Along each side of a stretcher carrier runs a shaft that closes three clamp jaws together. It turns in three plain bores of 26 mm, each 25.4 mm long, with centres 140.5, 470.5 and 940.5 mm from its front end. The jaws are fixed to it by 5 mm cross pins at 159, 489 and 959 mm, and a hand block by another at 12 mm. A screw acts on the rear jaw with 45 N·m; that jaw keeps a third, and the shaft passes 15 N·m to each of the others. It lives in rain and mud, and must turn freely through 65 degrees. 400 a year.

The shaft carries torque and little else, so a tube is right: 25.4 mm outside with a 1.5 mm wall, in S355, sawn to 973 mm and cross-drilled. It weighs about 0.86 kg, where a solid bar would weigh 3.9.

Between the rear and middle jaws it passes on 30 N·m, which is 24 MPa of shear. Over its length it twists by less than one degree, so the front jaw closes almost with the rear one. The hardest place is the rear pin: 30 N·m across the tube is 1,260 N on each wall, and on 5 × 1.5 mm that makes 167 MPa, under half of yield.

In the 26 mm bores the tube has 0.6 mm of play, enough for grit and for posts that don't line up perfectly. It is zinc plated, as 8 µm hardly changes that play, while a thick paint would rub off in the bores.

The model, in FreeCAD:

```python
"""Rail."""

import FreeCAD as App
import Part
from FreeCAD import Vector

PLATE, THICK_PLATE = 4.76, 9.53
PIPE = 25.4
RAIL_WALL = 1.5
STATION_YS = (-397, -67, 403)  # near faces of the posts
RAIL_NEAR = -520
RAIL_FAR = 453
GRIP_DEPTH = 24
PIN_D = 5
SADDLE_T = 25.4
JAW_PLAY = 1.2
JAW_YS = [y + PLATE + SADDLE_T + JAW_PLAY for y in STATION_YS]
RAIL_PIN_YS = [RAIL_NEAR + GRIP_DEPTH / 2] + [y + THICK_PLATE / 2 for y in JAW_YS]

rail = Part.makeCylinder(PIPE / 2, RAIL_FAR - RAIL_NEAR)
rail = rail.cut(Part.makeCylinder(PIPE / 2 - RAIL_WALL, RAIL_FAR - RAIL_NEAR))
for y in RAIL_PIN_YS:
    pin = Part.makeCylinder(PIN_D / 2, 2 * PIPE, Vector(-PIPE, 0, y - RAIL_NEAR), Vector(1, 0, 0))
    rail = rail.cut(pin)

result = rail
Part.show(result)
```
